The straight length of a robot's upper arm joins a cast shoulder piece to the elbow joint. Datum: the shoulder end, z toward the elbow.

- The two seating faces are 539 mm apart.
- Shoulder end: slides over a lap of 150.8 mm diameter, 45 mm long, and is bonded. Two 6 mm dowels at z = 22.5, at 150° and 210°, go through into the lap.
- Elbow end: takes a spigot of 150.94 mm diameter, 17 mm long, with 24 M5 threads 9.5 mm from the seam, evenly spaced from 7.5°, but the one due at 352.5° is 2° out of step, at 350.5°. Countersunk heads must lie below the surface. An O-ring of 1.5 mm cord seals this seam.
- The shoulder piece is 162 mm across at the seam; do not stand out beyond it.
- Bending falls from 770 to 460 N m along the length, with 1600 N m in an emergency stop. The ends may tilt by 1 mrad under the steady load.
- Every kilogram loads the shoulder motor. 400 a year.

Stiffness for little weight points to a wide, thin tube. I take 6061 drawn tube, 160 x 5 mm, just inside the 162 mm limit. With a mean moment of 615 N m the ends tilt by 615,000 x 539 / (69,000 x 7.32 x 10⁶) = 0.7 mrad. It weighs about 3.5 kg.

Both mouths are bored to 151 mm, 46 mm deep for the lap and 18 mm for the spigot. That leaves 4.5 mm of wall, where 1600 N m makes 19 MPa before the screw holes. The screws set the wall: an M5 head is 3.1 mm deep and sunk by 0.3 mm, so a little over 1 mm stays under it.

A chamfer of 2.1 mm in each mouth makes room for the O-ring at the elbow, and leads in the lap at the other end. The countersinks lie 0.1 mm further from the seam than the threads, so the heads wedge the tube against its shoulder. The dowel holes are drilled with the shoulder piece in place.

The part in CadQuery (millimetres):

```python
"""Upper arm tube."""

import cadquery as cq

UPPER_ARM = 930  # from the shoulder's axis to the elbow's
SUNK = 0.3  # a countersunk head below a round face
CLEARANCE = 5.5  # for the M5 screws of the spigot
COUNTERSUNK_HEAD = 2.24  # times the thread, ISO 10642
SEAM_GLAND = 2.1  # the chamfer in each mouth; at the elbow end an O-ring lies in it

# the elbow's spigot
SPIGOT_D, SPIGOT_LENGTH = 151, 17
SCREW_THREAD, SCREW_COUNT, SCREW_AT = 5, 24, 9.5
DRAW = 0.1  # the countersinks lie further from the shoulder than the threads, so that the heads wedge the collar onto it
ODD_SCREW = 2  # degrees by which one screw is out of step, so that a seam goes together one way only

SHOULDER_BRANCH = 130
ELBOW_BRANCH = 108

# the cone at the shoulder end
CONE_LENGTH, CONE_LAP = 153, 45
PIN_D, PIN_DEPTH = 6, 10
PIN_ANGLES = (150, 210)

TUBE_D, TUBE_WALL = 160, 5
TUBE_LENGTH = UPPER_ARM - SHOULDER_BRANCH - CONE_LENGTH - ELBOW_BRANCH

# A link tube, bored for a spigot at each end
outer = TUBE_D / 2
bore = outer - TUBE_WALL
seat = SPIGOT_D / 2
tube = (
    cq.Workplane("XZ")
    .polyline([
        (seat, SEAM_GLAND),
        (seat + SEAM_GLAND, 0),
        (outer, 0),
        (outer, TUBE_LENGTH),
        (seat + SEAM_GLAND, TUBE_LENGTH),
        (seat, TUBE_LENGTH - SEAM_GLAND),
        (seat, TUBE_LENGTH - SPIGOT_LENGTH - 1),
        (bore, TUBE_LENGTH - SPIGOT_LENGTH - 2),
        (bore, CONE_LAP + 2),
        (seat, CONE_LAP + 1),
    ])
    .close()
    .revolve(360, (0, 0), (0, 1))
)

# The radial countersunk screws of the spigot joint
hole_r = CLEARANCE / 2
head_r = COUNTERSUNK_HEAD * SCREW_THREAD / 2 + SUNK + 0.5
head_x = outer + 0.5
hole_depth = outer - seat + 0.8
countersink = (
    cq.Workplane("XZ", origin=(0, 0, TUBE_LENGTH - SCREW_AT - DRAW))
    .polyline([
        (head_x - hole_depth, 0),
        (head_x - hole_depth, hole_r),
        (head_x - head_r + hole_r, hole_r),
        (head_x, head_r),
        (head_x, 0),
    ])
    .close()
    .revolve(360, (0, 0), (1, 0))
)
for k in range(SCREW_COUNT):
    angle = (k + 0.5) * 360 / SCREW_COUNT + ODD_SCREW * (k == 0)
    tube = tube.cut(countersink.rotate((0, 0, 0), (0, 0, 1), -angle))

# The pins of the cone joint
pin = (
    cq.Workplane("YZ", origin=(outer - PIN_DEPTH, 0, CONE_LAP / 2))
    .circle(PIN_D / 2)
    .extrude(PIN_DEPTH + 1)
)
for angle in PIN_ANGLES:
    tube = tube.cut(pin.rotate((0, 0, 0), (0, 0, 1), angle))

result = tube
```
